We need the carrier on which a bought screw jack sits and swings about 10 degrees while it tilts a glass lifter, 80 a year, for outdoor use. Taking the screw's axis as centre, the jack has a flat foot 84 mm wide reaching from -65 to +40 mm, a boss 44 mm across that stands 20 mm out of it, and bolt holes for M8 at -55 and +30 mm along and 31 mm to each side; two pivot pins with 17 mm roots, 24 mm long, must sit in line across the screw's axis, between bearing faces 149.4 mm apart and with their centres 81 mm from the screw. The jack presses on its seat with 6 kN in lifting and 10 kN against the end stop, and the nearest steel is 79 mm behind the pivots.

Here a bending load meets two bores that must share one axis. A solid block keeps both bores in a single piece, so I mill it from 25.4 mm flat bar in S355 and ream the pivot holes in one jig.

The block is 148 mm long, which leaves 0.7 mm at each bearing face, and 84 mm wide like the jack's foot. A 45 mm bore clears the boss and lets the screw through. The four bolt holes are tapped M8 right through.

The weakest section crosses the bore, where 39 mm of width remains. Taking 10 kN at the centre, 5,000 x 81 / (39 x 25.4² / 6) = 97 MPa, well under the steel's 345 at this thickness.

The 17 mm pivot holes lie at mid-thickness and run 27 mm deep, 3 mm more than the pins need. The corners are rounded to 16 mm.

The model, in CadQuery:

```python
"""Cradle."""

import cadquery as cq

T25 = 25.4
CRADLE_L, CRADLE_W, CRADLE_R, CRADLE_BORE = 148, 84, 16, 45
TRUNNION_SEAT = 17
TRUNNION_IN = 24
JACK_HOLES = [(x, y) for x in (-55, 30) for y in (-31, 31)]

part = (
    cq.Workplane("XY")
    .box(CRADLE_L, CRADLE_W, T25)
    .edges("|Z")
    .fillet(CRADLE_R)
)
bores = cq.Workplane("XY").circle(CRADLE_BORE / 2).extrude(T25, both=True)
jacks = cq.Workplane("XY").pushPoints(JACK_HOLES).circle(8 / 2).extrude(T25, both=True)
seat = (
    cq.Workplane("YZ", origin=(-CRADLE_L / 2, 0, 0))
    .circle(TRUNNION_SEAT / 2)
    .extrude(TRUNNION_IN + 3)
)

result = part.cut(bores).cut(jacks).cut(seat).cut(seat.mirror("YZ"))
```
